Twigs and shoe tips should be pushed aside before a robotic mower's caster wheel rolls over them, and a guard on each of the two casters does this. From the wheel's axle (x sideways, y back, z up, mm), the wheel is 88 in diameter and 54 wide and the lawn is at z −44; the fork's legs have their outer faces at x ±34.4, each with the axle's M5 thread behind it and M3 threads at (y −15, z −6) and (20, −3). The caster swivels all the way round an upright axis at y −25, and whatever turns with it must stay within 80 of that axis; allow for 60 N pushing back on the guard's front, wet grass and 4,000 guards a year.

A U-shaped bar round the front of the wheel, with an ear on each leg, pushes shoe tips aside in one piece, and carries a rubber flap for twigs that lie flat. PA6-GF30 takes knocks and doesn't rust.

The bar's front is 82 mm ahead of the axle, which leaves 29 mm between bar and tyre for grass to fall through. It is 86 mm wide with corners of 20 mm radius, and its lower edge is 31 mm above the lawn. A tab in the middle rises 9 mm higher.

Twigs thinner than those 31 mm would pass under the bar alone, and the wheel would roll over them. So a rubber flap 5 mm thick, 54 mm wide and 35 mm high lies against the bar's front and hangs 26 mm below it, to 5 mm above the lawn. It bends over bumps, where a stiff bar so low would dig in. With rubber of 4 N/mm² its lower edge yields 1 mm for every 0.4 N (3 × 4 × 54 × 5³/12 / 26³). To let a 6 mm twig under, it must bend back nearly 7 mm, which takes some 2.5 N; a loose twig of that size weighs a few grams. Twigs thinner than 5 mm, or held fast in the turf, still get under.

The flap is a piece of its own, which I ask of the caster's designer: EPDM sheet of about 60 Shore A, with two 4 mm holes 36 mm apart, 4.5 mm below its top edge. The model below has the bosses for its screws.

A solid bar nearly 9 mm thick would sink and warp in the mould. I groove it from outside to a 3 mm web with 2.2 mm lips, which keeps most of its stiffness. The groove is too low for a screw's head, so two cored bosses 8 mm across stand in it. Thread-forming screws 3.5 x 13 with 9 mm washers go in from the front, through the flap, and grip 7 mm deep; nothing sticks out into the gap behind the bar.

The ears are 4 mm thick under the screws, inside a thin raised rim. Three screws a side stop them from turning. Their rear corners swing at 77 mm, and the flap with its screws within 70, inside the 80 allowed. Groove and ears need slides.

The model, in build123d:

```python
"""Hoop. The origin is on the lawn under the swivel axis, so the wheel's axle is at y 25, z 44."""

import math
from build123d import *

CASTER_R = 44
TRAIL = 25
FORK_T = 3.42
FORK_HALF = 31
HOOP_HALF, HOOP_FRONT, HOOP_Z, HOOP_WEB, HOOP_LIP, HOOP_CORNER = 43, -57, (31, 40), 3, 2.2, 20
HOOP_SCREWS = [(-15, -6), (20, -3)]  # from the axle: y, z
HOOP_EAR = [(-24, -13, 0), (5, -19, 14), (21, -10, 20), (37, -7, 3), (37, 2, 3), (19, 5, 16), (4, 15, 12), (-14, 4, 20), (-24, -3, 0)]
HOOP_EAR_HALF, HOOP_EAR_T, HOOP_EAR_RIM = 45, 4, 1.8
HOOP_TAB = [(20, 38.5, 0), (13, 49, 4)]
FLAP_SCREW_X, FLAP_BOSS, FLAP_PILOT = 18, 8, 2.6  # thread-forming screws 3.5 x 13 hold the rubber flap on the bar's front


def slope(degrees):
    return math.tan(math.radians(degrees))


def rounded(corners, inset=0.0, least=1.0):
    """The face inside corners (x, y, radius) that run anticlockwise, moved in by inset; no round corner gets tighter than least."""
    ends = []
    for k, (x, y, *radius) in enumerate(corners):
        here = Vector(x, y)
        come, go = (here - Vector(*corners[k - 1][:2])).normalized(), (Vector(*corners[(k + 1) % len(corners)][:2]) - here).normalized()
        turn = math.atan2(come.cross(go).Z, come.dot(go))
        left, inward = math.copysign(1, turn), Vector(-come.Y - go.Y, come.X + go.X)
        here += inward * (inset / (1 + come.dot(go)))
        r = max(radius[0] - left * inset, least) if radius and radius[0] else 0
        reach = r * math.tan(abs(turn) / 2)
        ends.append((here - come * reach, here + inward.normalized() * (left * r * (1 / math.cos(turn / 2) - 1)), here + go * reach, r))
    edges = []
    for k, (start, middle, end, r) in enumerate(ends):
        edges += [Edge.make_three_point_arc(start, middle, end)] if r else []
        edges.append(Edge.make_line(end, ends[(k + 1) % len(ends)][0]))
    return Face(Wire(edges))


def whole(plan):
    return [*plan, *((-x, y, r) for x, y, r in reversed(plan) if x)]


def outline(plan, inset=0.0, least=1.0):
    return rounded(whole(plan), inset, least)


def lofted(levels, on=Plane.XY, low=0.0, high=0.0):
    """A solid through levels (face, height above the plane), with its lowest and highest edge rounded."""
    with BuildPart() as body:
        for face, height in levels:
            with BuildSketch(on.offset(height)):
                add(face)
        loft(ruled=True)
        for radius, end in ((low, 0), (high, -1)):
            if radius > 0:
                fillet(body.edges().group_by(Axis(on.origin, on.z_dir))[end], radius)
    return body.part


def tapered(plan, z0, z1, inset0=0.0, inset1=0.0, low=0.0, high=0.0, least=1.0, on=Plane.XY):
    return lofted([(outline(plan, inset0, least), z0), (outline(plan, inset1, least), z1)], on, low, high)


def across(profile, inset=0.0, x0=-300.0, x1=300.0, on=Plane.YZ):
    """A side view run straight through."""
    with BuildPart() as body:
        with BuildSketch(on.offset(x0)):
            add(rounded(profile, inset))
        extrude(amount=x1 - x0, dir=on.z_dir)
    return body.part


def revolved(section, inset=0.0):
    """A section (radius, z) turned about Z."""
    with BuildPart() as body:
        with BuildSketch(Plane.XZ):
            add(rounded(section, inset))
            Rectangle(1000, 1000, align=(Align.MAX, Align.CENTER), mode=Mode.SUBTRACT)
        revolve(axis=Axis.Z)
    return body.part


def peg(x, y, root, tip, d, draft=1.0):
    """An upright boss or core pin, d across at its tip and wider toward its root."""
    on = Plane((x, y, root), x_dir=(1, 0, 0), z_dir=(0, 0, math.copysign(1, tip - root)))
    length = abs(tip - root)
    return Solid.make_cone(d / 2 + length * slope(draft), d / 2, length, on) if draft else Solid.make_cylinder(d / 2, length, on)


def pin(x, y, z0, z1, d):
    return peg(x, y, z0, z1, d, 0)


def block(x0, x1, y0, y1, z0, z1):
    return Solid.make_box(abs(x1 - x0), abs(y1 - y0), abs(z1 - z0), Plane((min(x0, x1), min(y0, y1), min(z0, z1))))


def rib(x0, x1, y0, y1, root, tip, draft=0.7):
    """An upright rib of that size at its tip."""
    plan = [((abs(x1 - x0)) / 2, min(y0, y1), 0), (abs(x1 - x0) / 2, max(y0, y1), 0)]
    return Pos((x0 + x1) / 2, 0, 0) * tapered(plan, root, tip, -abs(tip - root) * slope(draft), 0)


def facing(point, way):
    """The place at a point whose z axis looks that way."""
    way = Vector(*way).normalized()
    return Plane(point, x_dir=(0, 0, 1) if abs(way.X) == 1 else Vector(1, 0, 0) - way * way.X, z_dir=way).location


ALONG_Y = Plane.XZ  # sketches seen from the front; heights on it count toward -y
FORK_HOLES = [(TRAIL + y, CASTER_R + z) for y, z in HOOP_SCREWS]
HOOP_INSIDE = FORK_HALF + FORK_T
HOOP_EAR_PLANE = Plane((0, TRAIL, CASTER_R), x_dir=(0, 1, 0), z_dir=(1, 0, 0))
HOOP_HOLES = [(TRAIL, CASTER_R, 5.3), *((y, z, 3.4) for y, z in FORK_HOLES)]
HOOP_PLAN = [(HOOP_HALF, HOOP_FRONT, HOOP_CORNER), (HOOP_HALF, 75, 0)]
HOOP_BAR, HOOP_END = HOOP_HALF - HOOP_INSIDE, TRAIL + HOOP_EAR[0][0]
FLAP_SCREWS = [facing((side * FLAP_SCREW_X, 0, sum(HOOP_Z) / 2), (0, -1, 0)) for side in (1, -1)]


def hoop_channel():
    """The groove round the outside of the bar."""
    low, high, web = HOOP_Z[0] + HOOP_LIP, HOOP_Z[1] - HOOP_LIP, HOOP_BAR - HOOP_WEB
    with BuildPart() as channel:
        add(block(-50, 50, HOOP_FRONT - 5, HOOP_END - 0.2, low - 0.3, high + 0.3))
        add(lofted([(outline(HOOP_PLAN, inset), z) for inset, z in ((0, low - 0.3), (web, low + 0.3), (web, high - 0.3), (0, high + 0.3))]), mode=Mode.SUBTRACT)
    return channel.part


def hoop_ear_pocket():
    floor = HOOP_INSIDE + HOOP_EAR_T
    with BuildPart() as pocket:
        add(lofted([(rounded(HOOP_EAR, HOOP_EAR_RIM + 0.15), floor), (rounded(HOOP_EAR, HOOP_EAR_RIM - 0.05), HOOP_EAR_HALF + 1)], HOOP_EAR_PLANE))
        add(HOOP_EAR_PLANE.location * (revolved([(12.3, floor - 1), (14.4, floor - 1), (14.1, HOOP_EAR_HALF + 2), (12.6, HOOP_EAR_HALF + 2)]) & block(3, 20, -20, 20, 0, 60)), mode=Mode.SUBTRACT)
        add([facing((0, y, z), (1, 0, 0)) * pin(0, 0, HOOP_INSIDE - 1, floor + 1, d) for y, z, d in HOOP_HOLES])
    return pocket.part


inside = lofted([(outline(HOOP_PLAN, HOOP_BAR - abs(z - HOOP_Z[1]) * slope(0.55)), z) for z in (20, HOOP_Z[1], 60)])
tab_y = HOOP_FRONT + HOOP_BAR - 0.3
with BuildPart() as tab:
    add(across(whole(HOOP_TAB), 0, 40, 60, ALONG_Y))
    add(rib(-25, 25, tab_y - HOOP_WEB + 0.2, tab_y - 0.2, HOOP_TAB[0][1], HOOP_TAB[1][1] + 1), mode=Mode.INTERSECT)
with BuildPart() as hoop:
    add(tapered(HOOP_PLAN, *HOOP_Z))
    add([block(-50, 50, HOOP_END + 1, 90, 0, 60), hoop_channel()], mode=Mode.SUBTRACT)
    ear = lofted([(rounded(HOOP_EAR), HOOP_INSIDE - 1), (rounded(HOOP_EAR, 0.15), HOOP_EAR_HALF)], HOOP_EAR_PLANE)
    add([tab.part, ear, mirror(ear, Plane.YZ, mode=Mode.PRIVATE)])
    add([place * peg(0, 0, -HOOP_FRONT - HOOP_BAR - 1, -HOOP_FRONT - 0.2, FLAP_BOSS) for place in FLAP_SCREWS])  # just under the lips, which the flap lies on
    add([inside, hoop_ear_pocket(), mirror(hoop_ear_pocket(), Plane.YZ, mode=Mode.PRIVATE)], mode=Mode.SUBTRACT)
    add([place * peg(0, 0, 1 - HOOP_FRONT, -HOOP_FRONT - HOOP_BAR - 1, FLAP_PILOT, 0.55) for place in FLAP_SCREWS], mode=Mode.SUBTRACT)

result = hoop.part
```
